The control cabinet of a driverless truck hangs in front of a welded mast with two legs. It is held at two heights, 300 mm apart, by one of these parts at each.

1. The legs' front faces are flat strips of 2 mm steel, 45 mm wide, with their centre lines 380 mm apart.
2. The cabinet's back must stand 20 mm ahead of those faces, as cable fittings lie in the gap.
3. The cabinet's back is 2 mm sheet with a Ø9 hole on each leg's centre line. It is fixed from inside the cabinet, with no access from behind.
4. A 2 mm cover plate closes each end of the gap, with its outer face 214.5 mm from the middle.
5. The cabinet weighs up to 25 kg, centred about 130 mm ahead of its back.
6. 300 a year.

The load is light. The cabinet's tilt pulls at the upper fixing with 25 x 9.81 x 130 / 300 = 106 N, and jolts make that a few hundred. The gap decides the thickness: 20 mm of solid bar is spacer and thread in one.

I use one bar across both legs and not a pad on each. Its two holes are tapped in a single piece, so their 380 mm pitch doesn't depend on how the legs stand after welding, and the bar ties the legs as well.

It is mild steel flat bar, 30 x 20 mm, sawn to 425 mm. Each end then stops 2 mm short of the outer face, where the cover plate is welded on. The M8 threads lie on the legs' centre lines. A screw 16 mm long passes the cabinet's sheet and holds in 14 mm of steel. Sawing, drilling and tapping complete it.

CAD program (CadQuery, mm):

```python
"""Cabinet rail."""

import cadquery as cq

LEG_Y = 190
LEG_T = 2
HOOP_D = 45
LEG_W = HOOP_D + 2 * LEG_T
LEG_FRONT = -372
CAB_BACK = -392
CAB_RAIL_H = 30

CAB_RAIL = (LEG_FRONT - CAB_BACK, 2 * LEG_Y + LEG_W - 2 * LEG_T, CAB_RAIL_H)

rail = (
    cq.Workplane("XY")
    .box(*CAB_RAIL)
    .cut(
        cq.Workplane("YZ")
        .rarray(2 * LEG_Y, 1, 2, 1)
        .circle(8 / 2)
        .extrude(60, both=True)
    )
)

result = rail
```
